The plastic top of a robot's base is 3 mm thick and must not sag under the seal of its service lid. Design the support beneath it, 100 a year. From the opening's centre, the top has a cross-shaped opening of 468 × 380 and 300 × 466 mm with 15 mm corners, the seal presses on a band from 484 × 468 to 508 × 492 mm with 0.05 N/mm, and eight M6 pillars stand at (±230, ±210) and (±175, ±212), their tops 3 mm below the plastic. A technician may lean on the edge with 100 N; the free depth below the plastic is 45 mm along the sides (at x = ±260) and 28 mm along the ends (at y = ±253), where leads cross, in a dry space.

The 3 mm gap over the pillars sets the sheet: 3 mm 5052, which also bends without cracking. Its opening repeats the one above, so it takes no access away, and eight 7 mm holes let the M6 screws clamp plastic and frame to the pillars.

Flat sheet would fail between pillars. Along the 420 mm sides a strip 29 mm wide, resting freely on its ends, would sag by over 30 mm under 100 N. Turning the outer edge down by 34 mm makes an angle section of about 20,500 mm⁴, and bending falls to 0.1 mm. Twist adds more: at the opening's edge the 100 N act 27.5 mm from the bend, and with a torsion constant of 540 mm⁴ the edge drops by another 0.6 mm. These 0.7 mm spring back, and the seal's own load moves the frame by less than 0.1 mm. The ends span only 350 mm, so 22 mm is enough there.

The flanges stop short of the corners, with round reliefs where the bends end, so one laser-cut blank folds in four strokes. It measures 526 × 510 mm outside, which puts the seal over metal.

CAD program (FreeCAD, mm):

```python
"""Hatch frame. Backs the base's plastic top under the service lid's seal, from pillar to pillar"""

import math

import FreeCAD as App
import Part
from FreeCAD import Vector

HATCH, HATCH_R = ((468, 380), (300, 466)), 15  # cross-shaped opening under the service lid, and its corner radius
HATCH_FRAME, HATCH_FLANGES = (263, 255), ((444, 34), (380, 22))  # half sizes over the flanges; length and depth of those at the sides and ends
PILLARS = ((230, 210), (175, 212))
LIGHT, LIGHT_BEND = 3, 4  # bent aluminium sheet, and its bend radius
COVER_HOLE = 7

ORIGIN, UP = Vector(0, 0, 0), Vector(0, 0, 1)


def four(x, y):
    return [(x, -y), (-x, -y), (x, y), (-x, y)]


def plate(x, y):
    """A centred rectangle of the sheet."""
    return Part.makeBox(x, y, LIGHT, Vector(-x / 2, -y / 2, 0))


def round_corners(shape, radius):
    return shape.makeFillet(radius, [e for e in shape.Edges if e.BoundBox.ZLength > LIGHT / 2])


def bent_section(half, depth, y):
    """The section of a bent sheet parallel to XZ, from the start of its bend."""
    x, z = half - LIGHT - LIGHT_BEND, -LIGHT_BEND  # centre of the bend
    bottom = LIGHT - depth

    def bend(radius):
        d = radius * math.sqrt(0.5)
        return Part.Arc(Vector(x, y, z + radius), Vector(x + d, y, z + d), Vector(x + radius, y, z)).toShape()

    def line(a, b):
        return Part.LineSegment(Vector(a[0], y, a[1]), Vector(b[0], y, b[1])).toShape()

    edges = [
        bend(LIGHT_BEND + LIGHT),
        line((half, z), (half, bottom)),
        line((half, bottom), (half - LIGHT, bottom)),
        line((half - LIGHT, bottom), (half - LIGHT, z)),
        bend(LIGHT_BEND),
        line((x, 0), (x, LIGHT)),
    ]
    return Part.Face(Part.Wire(edges))


def hatch_frame_top():
    """The flat of the hatch frame, as far as its bends."""
    x, y = (half - LIGHT - LIGHT_BEND for half in HATCH_FRAME)
    top = round_corners(plate(2 * x, 2 * y), 20)
    cuts = []
    for k in range(4):  # bend reliefs
        for side in (-1, 1):
            centre = Vector((x, y)[k % 2], side * (HATCH_FLANGES[k % 2][0] / 2 + LIGHT), 0)
            relief = Part.makeCylinder(LIGHT, LIGHT, centre)
            relief.rotate(ORIGIN, UP, 90 * k)
            cuts.append(relief)
    for px, py in four(*PILLARS[0]) + four(*PILLARS[1]):
        cuts.append(Part.makeCylinder(COVER_HOLE / 2, LIGHT, Vector(px, py, 0)))
    hatch = plate(*HATCH[0]).fuse(plate(*HATCH[1])).removeSplitter()
    cuts.append(round_corners(hatch, HATCH_R))
    for cut in cuts:
        top = top.cut(cut)
    return top


flanges = []
for k in range(4):
    half, (length, depth) = HATCH_FRAME[k % 2], HATCH_FLANGES[k % 2]
    flange = bent_section(half, depth, -length / 2).extrude(Vector(0, length, 0))
    flange.rotate(ORIGIN, UP, 90 * k)
    flanges.append(flange)

result = hatch_frame_top().multiFuse(flanges).removeSplitter()
Part.show(result)
```
